Design the cover of a two-circuit, 230 V auxiliary switch that must be wired and unscrewed from the front without exposing live metal. Its joint face is the datum: there it meets a body of 34.6 x 55.6 mm and holds down four terminals, whose M3 screws, 5.6 mm across the head, stand at (±10, ±20.5) and take forked wires from the two short ends. Each terminal lies in the body, flush with the joint: a pad 9.4 mm wide from y = ±15.7 to ±26.3, and a tongue 5 mm wide from there inward to ±5. Two M3 screws at (0, ±10) fix lid and body to the contactor. A 30 x 6 mm plunger rises to z = 18.5 and moves down 8 mm with contact blades 20 mm long at x = ±10; its spring, 5.5 mm outside and 12 mm long when fitted, stands on it at z = 7 and pushes with 5 N. The cabinet door is 35 mm in front of the joint, the air is at about 60 °C, and 4,000 are made a year.

Live parts and warm air lead to PA6-GF30 V0, injection moulded with its chambers opening at the joint.

The spring needs a ceiling at z = 19, so the middle stands 21 mm high with a 2 mm roof, and a nib centres the spring. Over the terminals the lid steps down to 9 mm, which brings the driver close to the screws. The holes there are 5 mm, and 4.97 mm at their inner end: a driver passes, a finger stays out and every screw stays captive. A 5.6 mm head to ISO 7045 may be as small as 5.3 mm, and would slip through a hole of 5.4 mm, which narrows only to 5.37 mm. A hole of 5 mm holds the smallest head and still passes the 4.5 mm blade of a size 1 driver.

Each circuit has its own chamber. A groove 6.6 mm wide runs between them from each end and stops short of the plunger. It separates the circuits and lets the fixing screws sit on a 2 mm floor near the joint.

Mouths of 6.4 x 4.6 mm admit the forks. The lid's walls bear on each terminal's tongue and outer corners, so the two fixing screws clamp everything.

The model, in build123d:

```python
"""Auxiliary lid. A housing for each circuit, joined across the plunger; its walls hold the terminals in their beds. The joint lies at z = 21.5."""

import math
from build123d import *

DRAFT = 1
FINE_DRAFT = 0.5
RIB_ROOT = 0.7
PLAY = 0.25
AUX_W = 35
AUX_L = 56
AUX_H = 42.5
AUX_WALL = 2
AUX_DECK = 21.5
AUX_SHOULDER = 30.5
AUX_NOSE = 31
AUX_GROOVE = 6.6
AUX_POLE_X = 10
AUX_SCREW_Y = 20.5
AUX_POST_Y = 10
AUX_POSTS, AUX_POLES = [(0, -AUX_POST_Y), (0, AUX_POST_Y)], [(-AUX_POLE_X, 0), (AUX_POLE_X, 0)]
AUX_HOLE = 3.2
AUX_DRIVER_HOLE = 5  # an M3 pan head may be as small as 5.3
AUX_MOUTH_W = 6.4
AUX_MOUTH_H = 4.6
PAD_W = 9.4
PLUNGER_W = 30
PLUNGER_T = 6
CUT = Mode.SUBTRACT
SIDES = (-1, 1)


def level(z):
    return Plane.XY.offset(z)


def corners(x, y):
    return [(i * x, j * y) for i in SIDES for j in SIDES]


def lean(height, draft=DRAFT):
    """What a drafted size loses, both sides together."""
    return 2 * height * math.tan(math.radians(draft))


def rects(plane, w, h, spots=((0, 0),), r=0):
    with BuildSketch(plane) as sketch:
        with Locations(*spots):
            RectangleRounded(w, h, r) if r else Rectangle(w, h)
    return sketch.sketch


def discs(plane, d, spots=((0, 0),)):
    with BuildSketch(plane) as sketch:
        with Locations(*spots):
            Circle(d / 2)
    return sketch.sketch


def drafted(sketch, amount, draft, both=False, mode=Mode.ADD):
    """An extrusion that narrows away from its sketch, with true planes and cones for flanks."""
    solids = []
    for face in sketch.faces():
        plane = Plane(face)
        flat, rise = plane.to_local_coords(face), (0, 0, abs(amount))
        solid = plane.location * (Solid.extrude_taper(flat, rise, draft) if draft else Solid.extrude(flat, rise))
        solids += [solid, solid.mirror(plane)] if both else [solid if amount > 0 else solid.mirror(plane)]
    add(solids, mode=mode)


def edges_at(part, height, axis=Axis.Z, near=0.01):
    return part.edges().filter_by_position(axis, height - near, height + near)


def roots(part, height, axis=Axis.Z, near=0.01):
    """The sharp inside corners at a height, where ribs, bosses and steps stand on a wall."""
    def hollow(edge):
        normals = [face.normal_at(edge @ 0.5) for face, rim in faces if edge in rim]
        a, b = normals[0], normals[-1]
        return a.dot(b) < 0.6 and part.solid().is_inside(edge @ 0.5 + (a - b) * 0.03)

    faces = [(face, face.edges()) for face in part.faces()]
    return edges_at(part, height, axis, near).filter_by(hollow)


def auxiliary_plan(z, inset=0):
    less = lean(z, FINE_DRAFT) + 2 * inset
    return rects(level(z), AUX_W - less, AUX_L - less, r=3 - less / 2)


rim, top, room = level(AUX_DECK), level(AUX_H), AUX_H - AUX_WALL - AUX_DECK
terminals, chamber = corners(AUX_POLE_X, AUX_SCREW_Y), PAD_W + 0.6
with BuildPart() as lid:
    drafted(auxiliary_plan(AUX_DECK), AUX_H - AUX_DECK, FINE_DRAFT)
    drafted(rects(top, AUX_W + 2, AUX_L - AUX_NOSE, [(0, s * AUX_L / 2) for s in SIDES]), AUX_SHOULDER - AUX_H, FINE_DRAFT, mode=CUT)
    fillet(roots(lid, AUX_SHOULDER), RIB_ROOT)
    drafted(rects(top, AUX_GROOVE, AUX_L - PLUNGER_T - 2 * AUX_WALL, [(0, s * AUX_L / 2) for s in SIDES], r=2), -room, FINE_DRAFT, mode=CUT)
    fillet(roots(lid, AUX_DECK + AUX_WALL), 0.4)
    with BuildPart(mode=CUT) as chambers:
        drafted(rects(rim, chamber, AUX_NOSE - 2 * AUX_WALL, AUX_POLES, r=1.2), room, FINE_DRAFT)
        drafted(rects(rim, chamber, chamber, terminals, r=1.2), AUX_SHOULDER - AUX_WALL - AUX_DECK, FINE_DRAFT)
        fillet(edges_at(chambers, AUX_H - AUX_WALL) + edges_at(chambers, AUX_SHOULDER - AUX_WALL), RIB_ROOT)
    drafted(rects(rim, PLUNGER_W + 3 * PLAY, PLUNGER_T + 3 * PLAY, r=0.7), room, FINE_DRAFT, mode=CUT)
    drafted(discs(rim.offset(room), 3), -3, 3)  # nib in the spring
    drafted(discs(level(AUX_SHOULDER), AUX_DRIVER_HOLE, terminals), -AUX_WALL, FINE_DRAFT, mode=CUT)  # the driver passes, the screw and a finger don't
    drafted(rects(rim, AUX_MOUTH_W, 4 * AUX_WALL, corners(AUX_POLE_X, AUX_L / 2)), AUX_MOUTH_H, FINE_DRAFT, mode=CUT)
    drafted(discs(rim.offset(AUX_WALL), AUX_HOLE, AUX_POSTS), -AUX_WALL, FINE_DRAFT, mode=CUT)

result = lid.part
```
